- Carries the two front wheels of a small toy car. One wheel is fast on it, the other turns freely. 100,000 a year.
- Positions across the car, from its middle plane:
  - fixed wheel: blind bore of 2.76 mm, gripping from +48.2 to its floor at +57
  - free wheel: running bore of 4.2 mm, hub from -42.6 to -64.0; the axle must keep it on
  - the free wheel's cap closes at -67.3
  - side walls from 40.6 to 42.2 on both sides, with upright slots 3.3 mm wide in which the axle rises and falls 3.8 mm
- The free wheel is threaded on before the fixed one is pressed home.
- Load: normally only the wheels' weight. If a child leans on the car with the slots bottomed, 55 N at each tyre's middle, 60 mm out.
- Indoors, dry, no upkeep.

The slots allow 3 mm, so that is the shank. Leaned on, it is a cantilever from the wall: 55 N × 17.8 mm = 979 N mm, over 2.65 mm³, or 369 MPa. Soft wire could stay bent, so I use a boron bolt steel and harden it.

At 100,000 a year it is cold-headed from 4 mm wire. Dies reduce the shank to 3 mm and the tip to 2.8, and leave the full 4 mm only inside the free hub, where it runs in the 4.2 mm bore. The step starts at -42.9, just outside the wall, so the thick part never enters the slot.

A head 6.5 mm across and 1.2 thick keeps the free wheel on. It stands 0.3 mm clear of the hub and 1.8 mm clear of the cap. The tip gets a straight knurl to hold the fixed hub. It is raised on the 2.8 mm seat, so it still passes through the free hub. The axle is nickel-plated.

The part in build123d (millimetres):

```python
"""Front axle, thick only in the free hub. The straight knurl at its tip, 2.95 across, is drawn plain.

z = 0 is the tip, at +57 from the car's middle plane; z runs from there toward the free wheel.
"""

from build123d import *

WALL = 1.6
PLAY = 0.3  # from the free hub's outer end to the head, and from its inner end to the step
LEAD_IN = 0.3
TRACK = 120
AXLE_D = 3
AXLE_TIP = 57
TIP_D = 2.8
JOURNAL_D = 4
AXLE_HEAD = (6.5, 1.2)
SHOULDER = 1
HUB_WEB = 2.4
NOSE_END = -17.4
HUB_GRIP = 8.8
AXLE_LENGTH = AXLE_TIP + TRACK / 2 + HUB_WEB + WALL + PLAY  # under the head
FRONT_AXLE_STEP = AXLE_TIP + TRACK / 2 + NOSE_END + PLAY  # inside the free hub


def axle_profile(step):
    """From the tip: the knurl's seat, the shank, and from the step on the thick end and its head."""
    tip, shank, journal, head, end = TIP_D / 2, AXLE_D / 2, JOURNAL_D / 2, AXLE_HEAD[0] / 2, AXLE_LENGTH + AXLE_HEAD[1]
    return [(0, 0), (tip - LEAD_IN, 0), (tip, LEAD_IN), (tip, HUB_GRIP + LEAD_IN), (shank, HUB_GRIP + 2 * LEAD_IN), (shank, step),
            (journal, step + SHOULDER), (journal, AXLE_LENGTH - 0.2), (journal + 0.2, AXLE_LENGTH), (head, AXLE_LENGTH),
            (head, end - LEAD_IN), (head - LEAD_IN, end), (0, end)]


profile = axle_profile(FRONT_AXLE_STEP)

with BuildPart() as body:
    with BuildSketch(Plane.XZ):
        Polygon(*profile, align=None)
    revolve(axis=Axis.Z)

result = body.part
```
